This is the frame of a robot's parallel gripper. The datum is where the roll axis (x, pointing back to the arm) crosses the grip servo's upright output axis (z).

The roll servo's spline has 24 teeth on 5.8 mm. It ends at x = 15.8, with its collar at x = 19, and takes an M2 screw from the front.

The grip servo hangs with its output up. Its case is 19.8 mm wide and runs from y = -10.1 to 30.5, with its top at z = 3 and a 13 mm collar above. Two lug holes lie at x = ±5.1, y = -14, and the lugs' top is at z = -2.9.

Two ABS jaws, each 12 mm wide, slide along y by 17.3 mm and open to 31.8 mm between their pads. The pads' middle is at x = -27. They press with at least 10 N at stall and carry 3.6 N. Roll torque is up to 0.34 N m. It runs dry. 2,000 a year.

The jaws slide dry on this piece, so it is acetal, which runs well against ABS. Moulding gives rail, guides and spline socket in one shot, with two slides in the tool.

It is a channel, 60 mm long and open below, 20.4 mm wide inside for the 19.8 mm servo. The servo's top meets a 1.6 mm deck, and two bosses take its lug screws. The front wall is the jaws' rail, with a lip below to hook under and a rib on top. Two more ribs on the deck, 2 mm high, mark off a separate channel for a guide on each jaw, so the guides can pass each other.

The back plate is 2 mm thick and carries the roll spline's socket in a hub that stops 0.3 mm short of the collar. Its screw can only be reached from the front, so the front wall has a slot of 7 x 4.6 mm for the driver. The screw goes in before the grip servo does.

CAD program (CadQuery, mm):

```python
"""Gripper body."""

import math
import cadquery as cq

LEAD_IN = 0.4  # chamfer of the socket's mouth and of the rail's and guides' ends


class MICRO:
    collar, spline_d, teeth, spline, screw = 9.5, 5.8, 24, 12.7, 2


class STANDARD:
    length, near, top, lug_t = 40.6, 10.1, 8.4, 2.5
    pitch, rows, collar_d = 48.4, (-5.1, 5.1), 13


SPLINE_DEPTH, SPLINE_PLAY = 0.25, 0.02  # a moulded socket is a light push on its spline, as a horn is
BOSS_D, BOSS_PILOT = 5.6, 2.3  # for 2.9 tapping screws
HUB_GAP = 0.3  # between a servo's collar and what sits on its spline
WRIST_LENGTH = 46.5
CRANK_AHEAD = 75  # the grip servo's output axis lies so far ahead of the arm's wrist joint, and the underside of the roll servo's lugs WRIST_LENGTH ahead of it
GRIP_HALF, GRIP_TOP, GRIP_DECK, GRIP_BOTTOM = 30, 4.6, 1.6, -8
GRIP_INSIDE, RAIL_FRONT, RAIL_RIB, RIB_H, RAIL_STEP = 10.2, 12.8, 1.4, 1.4, 1.5
GUIDE_X, GUIDE_W, GUIDE_H = 6, 1.2, 2  # two ribs on the deck leave a channel behind the rail and one before the back plate
BACK_T, BACK_TOP = 2, 8
EAR_Y, EAR_TOP_Z, EAR_D, EAR_HOLE, EAR_BOSS = 29, 10.5, 5.8, 2.2, 1.5
ACCESS_W, ACCESS_H = 7, 4.6  # the driver reaches the roll screw through it
HUB_WALL = 1.6
HUB_FLOOR = 1.5
ROLL_SEAT_D = 4.4
PLAY = 0.2  # all round the grip servo's collar
DRAFT = 0.6


def middle(servo):
    return servo.length / 2 - servo.near


def lug_holes(servo):
    """In the servo's coordinates, with x along its case: the pair next to the output first, each from -y to +y."""
    return [(middle(servo) + end * servo.pitch / 2, row) for end in (-1, 1) for row in servo.rows]


def polar(r, angle):
    return r * math.cos(math.radians(angle)), r * math.sin(math.radians(angle))


def slope(height):
    """How far a moulded wall leans in over that height."""
    return height * math.tan(math.radians(DRAFT))


GRIP_LUG_Z = GRIP_TOP - GRIP_DECK - STANDARD.top
ROLL_LUG_X = CRANK_AHEAD - WRIST_LENGTH
NEAR = (0, -1, 0)
FRONT = (-1, 0, 0)


def spline_section(servo, play=0.0):
    """The servo's output spline: Hitec 24 teeth on 5.8."""
    tip, step = servo.spline_d / 2 + play, 180 / servo.teeth
    return [polar(tip - SPLINE_DEPTH * (k % 2), k * step) for k in range(2 * servo.teeth)]


def spline_socket(servo):
    """What a hub leaves free for the spline, with a lead-in at the mouth; in the servo's coordinates."""
    mouth, tip, teeth = servo.collar + HUB_GAP, servo.spline_d / 2, spline_section(servo, SPLINE_PLAY)
    lead_in = cq.Solid.makeCone(tip + LEAD_IN, tip - LEAD_IN, 2 * LEAD_IN, cq.Vector(0, 0, mouth), cq.Vector(0, 0, 1))
    return (
        cq.Workplane("XY", origin=(0, 0, mouth))
        .polyline(teeth).close()
        .extrude(servo.spline - mouth)
        .union(cq.Workplane(obj=lead_in))
    )


def back_plate_face():
    """The front of the gripper's back plate as (x, z), from below upward; it leans away from the deck both ways."""
    low, high, deck = GRIP_BOTTOM - EAR_D, EAR_TOP_Z + EAR_D, GRIP_TOP - GRIP_DECK
    return [(GRIP_INSIDE + slope(deck - low), low), (GRIP_INSIDE, deck), (GRIP_INSIDE, GRIP_TOP), (GRIP_INSIDE + slope(high - GRIP_TOP), high)]


def rail_inside():
    """The inside of the front wall as (x, z), from its lip up to the deck."""
    lip, step, deck = RAIL_RIB - RAIL_FRONT - 0.1, GRIP_BOTTOM + RAIL_STEP, GRIP_TOP - GRIP_DECK
    return [(lip, GRIP_BOTTOM), (lip, step), (-GRIP_INSIDE - slope(deck - step), step), (-GRIP_INSIDE, deck)]


deck, rib_top, back = GRIP_TOP - GRIP_DECK, GRIP_TOP + RIB_H, GRIP_INSIDE + BACK_T
lip = RAIL_RIB - RAIL_FRONT
lug_top = GRIP_LUG_Z + STANDARD.lug_t
hub_end, spline_top = ROLL_LUG_X - MICRO.collar - HUB_GAP, ROLL_LUG_X - MICRO.spline
ears = [(side * EAR_Y, z) for side in (-1, 1) for z in (EAR_TOP_Z, GRIP_BOTTOM)]
face, socket = back_plate_face(), spline_socket(MICRO)

before_plate = (
    cq.Workplane("XZ")
    .polyline([*face, (0, face[-1][1]), (0, face[0][1])]).close()
    .extrude(2 * GRIP_HALF, both=True)
)
back_plate = (
    cq.Workplane("YZ", origin=(GRIP_INSIDE, 0, 0))
    .moveTo(0, (BACK_TOP + GRIP_BOTTOM) / 2)
    .rect(2 * GRIP_HALF, BACK_TOP - GRIP_BOTTOM)
    .extrude(BACK_T)
    .pushPoints([(side * (EAR_Y - 1), BACK_TOP) for side in (-1, 1)])
    .rect(2 * (GRIP_HALF - EAR_Y + 1), 4)
    .extrude(BACK_T)
    .pushPoints(ears)
    .circle(EAR_D / 2)
    .extrude(BACK_T)
    .cut(before_plate)
    .copyWorkplane(cq.Workplane("YZ", origin=(back, 0, 0)))
    .pushPoints(ears)
    .circle(EAR_D / 2 - 0.2)
    .extrude(EAR_BOSS, taper=5)
    .pushPoints([(0, 0)])
    .circle(MICRO.spline_d / 2 + HUB_WALL + 0.2)
    .extrude(hub_end - back, taper=2 * DRAFT)
)

# the deck, and the front wall that is the jaws' rail
end_lean = slope(rib_top - GRIP_BOTTOM)
drafted_ends = (
    cq.Workplane("YZ")
    .polyline([(-GRIP_HALF, GRIP_BOTTOM), (GRIP_HALF, GRIP_BOTTOM), (GRIP_HALF - end_lean, rib_top), (end_lean - GRIP_HALF, rib_top)]).close()
    .extrude(RAIL_FRONT, both=True)
)
body = (
    cq.Workplane("XZ")
    .polyline([(GRIP_INSIDE, GRIP_TOP), (lip, GRIP_TOP), (lip, rib_top), (end_lean - RAIL_FRONT, rib_top), (-RAIL_FRONT, GRIP_BOTTOM),
               *rail_inside(), (GRIP_INSIDE, deck)]).close()
    .extrude(GRIP_HALF, both=True)
    .intersect(drafted_ends)
    .edges()
    .filter(lambda e: abs(e.Center().y) > GRIP_HALF - 1 and e.Center().x < lip - 1 and e.Length() > -GRIP_BOTTOM)
    .chamfer(LEAD_IN)
    .union(back_plate)
)

# the servo's bosses
boss_places = [(-row, x) for x, row in lug_holes(STANDARD)[:2]]
boss = cq.Solid.makeCone(BOSS_D / 2, BOSS_D / 2 + slope(deck - lug_top), deck - lug_top)
bosses = (
    cq.Workplane("XY", origin=(0, 0, lug_top))
    .pushPoints(boss_places)
    .eachpoint(lambda loc: boss.moved(loc), True)
)
body = (
    body.union(bosses)
    .copyWorkplane(cq.Workplane("XY", origin=(0, 0, lug_top)))
    .pushPoints(boss_places)
    .circle(BOSS_PILOT / 2)
    .cutBlind(deck - lug_top + 0.2)
    .copyWorkplane(cq.Workplane("XY", origin=(0, 0, deck)))
    .circle(STANDARD.collar_d / 2 + PLAY)
    .cutBlind(GRIP_DECK)
)

guides = (
    cq.Workplane("XY", origin=(0, 0, GRIP_TOP))
    .rarray(2 * GUIDE_X - GUIDE_W, 1, 2, 1)
    .rect(GUIDE_W, 2 * (GRIP_HALF - LEAD_IN))
    .extrude(GUIDE_H)
    .edges("|Z")
    .chamfer(LEAD_IN)
)
roll_servo = cq.Plane(origin=(ROLL_LUG_X, 0, 0), xDir=NEAR, normal=FRONT)
body = (
    body.union(guides)
    .copyWorkplane(cq.Workplane("YZ"))
    .slot2D(ACCESS_W, ACCESS_H)
    .cutBlind(-RAIL_FRONT)
    .cut(cq.Workplane(obj=socket.val().moved(cq.Location(roll_servo))))  # socket for the roll servo
    .copyWorkplane(cq.Workplane(cq.Plane(origin=(GRIP_INSIDE, 0, 0), xDir=NEAR, normal=FRONT)))
    .cboreHole(MICRO.screw + 0.2, ROLL_SEAT_D, spline_top - HUB_FLOOR - GRIP_INSIDE, depth=hub_end - GRIP_INSIDE)
    .copyWorkplane(cq.Workplane("YZ", origin=(GRIP_INSIDE, 0, 0)))
    .pushPoints(ears)
    .circle(EAR_HOLE / 2)
    .cutBlind(BACK_T + EAR_BOSS)
)

result = body
```
